The floor of a small wooden toy robot. It carries a motor on top and a cell holder underneath, about 70 g in all. Datum: centre of the upper face, x to the right, y to the back.

- Side plates, 2.5 mm thick, inner faces at x = ±37. Each has slots at y = ±9, 7.2 long, with 2.4 mm of height above two crush nubs on the lower edge.
- A 2.5 mm upright neck, front face at y = −18, with a tab 16 wide at x = 0.
- Two 2.5 mm motor plates, inner faces at x = ±12.55, with tabs 10 wide centred on y = 4.4.
- Holder below, ending at x = 25; its screws come up at (0, ±7.6) and reach 2.3 mm into the deck.
- Two 1.3 mm leads pass up at x = 32.
- Kit hardware: 2.3 mm self-tapping screws, 6 or 4 long, with 4.5 mm flanges; one screwdriver, no glue.
- 100,000 a year.

The slots ask for a flat piece slightly thicker than 2.4 mm, so I laser-cut it from 2.5 mm plywood. The body is 74 × 36 mm, and its ends set the spacing of the side plates.

Each end has two tabs, 7 wide and 2.4 long. They stop 0.1 short of the plate's outer face, so a screw flange clamps the plate and not the tab. A 1.6 mm slit runs down each tab and 4 mm on into the deck, and the 6 mm screw bites its walls.

The neck's slot reaches y = −18.1, just past the deck's front edge, and would be open there. A lip 5.5 mm deep closes it with 5.4 mm of wood. The slots for the upright plates are 0.2 mm larger than the tabs. The holder's screws get 1.8 mm pilot holes, and the leads a 5 mm hole, 4.5 mm clear of the holder's end.

The model, in CadQuery:

```python
"""Deck. The origin is the centre of the lower face, 2.5 below the brief's datum; x and y are the same."""

from math import sqrt
import cadquery as cq

PLY = 2.5
SLOT_PLAY = 0.2
TAB_L = PLY - 0.1  # ends short of the far face, so that the screw's head clamps the slotted plate
TAB_W = 7
SLIT_W = 1.6
PILOT_D = 1.8  # the smallest hole that the laser cuts in this sheet
LONG_SCREW = 6
TIP_ROOM = 0.5
WHEEL_D = 98
AXLE_Z = WHEEL_D / 2
AXLE_D = 2
AXLE_HOLE_D = 2.2  # plain bearings in the side plates
FRAME_W, FRAME_D = 74, 36  # between the side plates; front to back
DECK_Z = 27  # upper face
DECK_TAB_Y = 9
LIP_ROOT_W, LIP_W, LIP_D, LIP_R = 34, 28, 5.5, 4
WIRE_HOLE_D, WIRE_HOLE_X = 5, 32
NECK_TAB_W = 16
FACE_Y = -FRAME_D / 2
RUNNING_CENTRES = 15.2
CENTRES = RUNNING_CENTRES - (AXLE_HOLE_D - AXLE_D) / 2
MOTOR_FLATS = 15.1
MOTOR_L = 25
MOTOR_Z = DECK_Z + MOTOR_FLATS / 2
MOTOR_Y = sqrt(CENTRES**2 - (AXLE_Z - MOTOR_Z) ** 2)  # behind the axle, against the weight of the head
MOUNT_TAB_W = 10
MOUNT_X = MOTOR_L / 2 + 0.05  # inner faces
CELL_Y = 7.6
HOLDER_X = -4
STANDS = [(-HOLDER_X, -CELL_Y), (-HOLDER_X, CELL_Y)]  # screw bosses, on the deck's centre line

front = -FRAME_D / 2
half = [(LIP_W / 2, front - LIP_D), (LIP_ROOT_W / 2, front), (FRAME_W / 2, front), (FRAME_W / 2, -front)]
outline = half + [(-x, y) for x, y in reversed(half)]
slit_l = LONG_SCREW + TIP_ROOM
slit_x = FRAME_W / 2 + PLY - slit_l / 2

deck = cq.Workplane("XY").polyline(outline).close().extrude(PLY)
deck = deck.edges("|Z").edges("<Y").fillet(LIP_R)

# the side tabs, and the slits that their screws bite into
tabs = (
    cq.Workplane("XY")
    .pushPoints([(0, -DECK_TAB_Y), (0, DECK_TAB_Y)])
    .rect(FRAME_W + 2 * TAB_L, TAB_W)
    .extrude(PLY)
)
slits = (
    cq.Workplane("XY")
    .rarray(2 * slit_x, 2 * DECK_TAB_Y, 2, 2)
    .rect(slit_l, SLIT_W)
    .extrude(PLY)
)
deck = deck.union(tabs).cut(slits)

# the neck's slot
neck_slot = (
    cq.Workplane("XY")
    .center(0, FACE_Y + PLY / 2)
    .rect(NECK_TAB_W + SLOT_PLAY, PLY + SLOT_PLAY)
    .extrude(PLY)
)
# the motor plates' slots
motor_slots = (
    cq.Workplane("XY")
    .pushPoints([(side * (MOUNT_X + PLY / 2), MOTOR_Y) for side in (-1, 1)])
    .rect(PLY + SLOT_PLAY, MOUNT_TAB_W + SLOT_PLAY)
    .extrude(PLY)
)
wire_hole = cq.Workplane("XY").center(WIRE_HOLE_X, 0).circle(WIRE_HOLE_D / 2).extrude(PLY)
# pilots of the holder's screws
pilots = (
    cq.Workplane("XY")
    .pushPoints([(HOLDER_X + x, y) for x, y in STANDS])
    .circle(PILOT_D / 2)
    .extrude(PLY)
)
deck = deck.cut(neck_slot).cut(motor_slots).cut(wire_hole).cut(pilots)

result = deck
```
